- End wall of a flooded, welded titanium frame. It carries the whole tail of a survey vehicle.
- Datum: the hull's axis. Four 100 × 100 × 10 angles meet its front, their outer corners at ±250 mm.
- A titanium tube, 90 mm outside and 74 inside, stands centrally on its rear. Four motor cables, each 9 mm, come through it.
- Four separate plastic tail quarters lie against the rear, centred on the diagonals. Each has two M10 threads, 60 mm apart, 240 mm out along its diagonal.
- The plastic shrinks 0.75% at depth.
- The tail weighs about 200 kg, centred some 380 mm aft: 4 kN and 1.5 kN m at 2 g.
- Two a year, for seawater at 6,000 m.

Titanium grade 2 welds directly to the angles and the tube. The bulkhead is a 500 mm square, laser-cut from 10 mm plate, so its edges meet the angles' outer faces.

The centre hole is 74 mm, the same as the tube's bore. The tube lands on solid plate all round, and the cables pass without a step.

Eight 11 mm holes take the tail quarters' M10 bolts. They lie 242 mm from the axis, towards the corners where the angles support the plate. If the quarters act together round the tube, the 1.5 kN m moment pulls the worst bolt with about 1.2 kN. Each quarter shrinks between its own two bolts by 0.45 mm, less than the holes' 1 mm of clearance, so plain holes suffice.

Four 100 mm windows between the bolt pairs save 1.4 kg.

The part in build123d (millimetres):

```python
"""Stern bulkhead."""

import math
from build123d import *

CAVITY = 250  # half the width of the frame
PLATE = 10
SPAR_D = 90
SPAR_WALL = 8
QUARTER_BOLTS = [(-30, 240), (30, 240)]
UP = (Align.CENTER, Align.CENTER, Align.MIN)


def drill(holes):
    """Cuts these holes in the part being built; threads stand at their major diameter."""
    for kind in {h[2:] for h in holes}:
        d, depth, tap, tap_depth, sink, ream, _ = kind
        with Locations(*[Plane(h.at, z_dir=h.along).location for h in holes if h[2:] == kind]):
            Cylinder((ream or d) / 2, depth, align=UP, mode=Mode.SUBTRACT)
            if tap:
                Cylinder(tap / 2, tap_depth, align=UP, mode=Mode.SUBTRACT)
            if sink:
                Cone(sink / 2, 0, sink / 2, align=UP, mode=Mode.SUBTRACT)


def polar(r, degrees):
    return r * math.cos(math.radians(degrees)), r * math.sin(math.radians(degrees))


STERN_BOLTS = [polar(math.hypot(y, z), math.degrees(math.atan2(z, y)) + 45 + 90 * k) for k in range(4) for y, z in QUARTER_BOLTS]
centre = SPAR_D - 2 * SPAR_WALL
windows = [polar(165, 90 * k) for k in range(4)]
holes = [(*p, 11) for p in STERN_BOLTS]
slots = ()
drilled = ()

with BuildPart() as bulkhead:
    with BuildSketch():
        Rectangle(2 * CAVITY, 2 * CAVITY)
        Circle(centre / 2, mode=Mode.SUBTRACT)
        for y, z, d in [*holes, *[(*p, 100) for p in windows]]:
            with Locations((y, z)):
                Circle(d / 2, mode=Mode.SUBTRACT)
        for y, z in slots:
            with Locations((y, z)):
                SlotCenterToCenter(4, 11, rotation=math.degrees(math.atan2(z, y)), mode=Mode.SUBTRACT)
    extrude(amount=PLATE)
    drill(drilled)

result = bulkhead.part
```
